A small unmanned aircraft has a bonded frame inside its foam wing. This rod is the frame's front cross member, just ahead of the battery.

- It joins two corner joints. Each has a socket of 8.2 mm bore, 20 mm deep, with a flared mouth; the sockets face each other on one axis, and their floors are 106 mm apart.
- It is glued into both sockets, and into foam along the rest of its length.
- If the aircraft stops nose-first at 14 g, the 580 g battery pushes forward on it with 80 N, spread along its length.
- It must be as light as is sensible, and must not rust or swell in a damp wing.
- 400 a year.

The sockets settle the outside: 8 mm in an 8.2 mm bore leaves 0.1 mm all round for glue, and 106 mm fills the space from floor to floor. What remains open is the material and the wall.

I take pultruded carbon tube, carbon fibre in epoxy resin, with a 1 mm wall. Against a solid rod it has 44 per cent of the section and so of the weight, but still 68 per cent of the bending strength. With the load spread over the full 106 mm and no help from the foam, the moment is 80 × 106 / 8 = 1,060 N mm. Over a section modulus of 34 mm³ that is 31 MPa, which is low for this tube.

The ends are sawn square and need no further shaping, since the sockets have their own lead-in. The glue does the holding, so the tube is first sanded matt and wiped clean along its whole length: its smooth skin may carry mould release.

The part in CadQuery (millimetres):

```python
"""Nose rod."""

import cadquery as cq

ROD_D = 8
ROD_WALL = 1
ROD_GAP = 9
NOSE_NODE = cq.Vector(62, 46, 27)
ROD_LENGTH = 2 * (NOSE_NODE.x - ROD_GAP)

result = (
    cq.Workplane("XY")
    .circle(ROD_D / 2)
    .circle(ROD_D / 2 - ROD_WALL)
    .extrude(ROD_LENGTH)
)
```
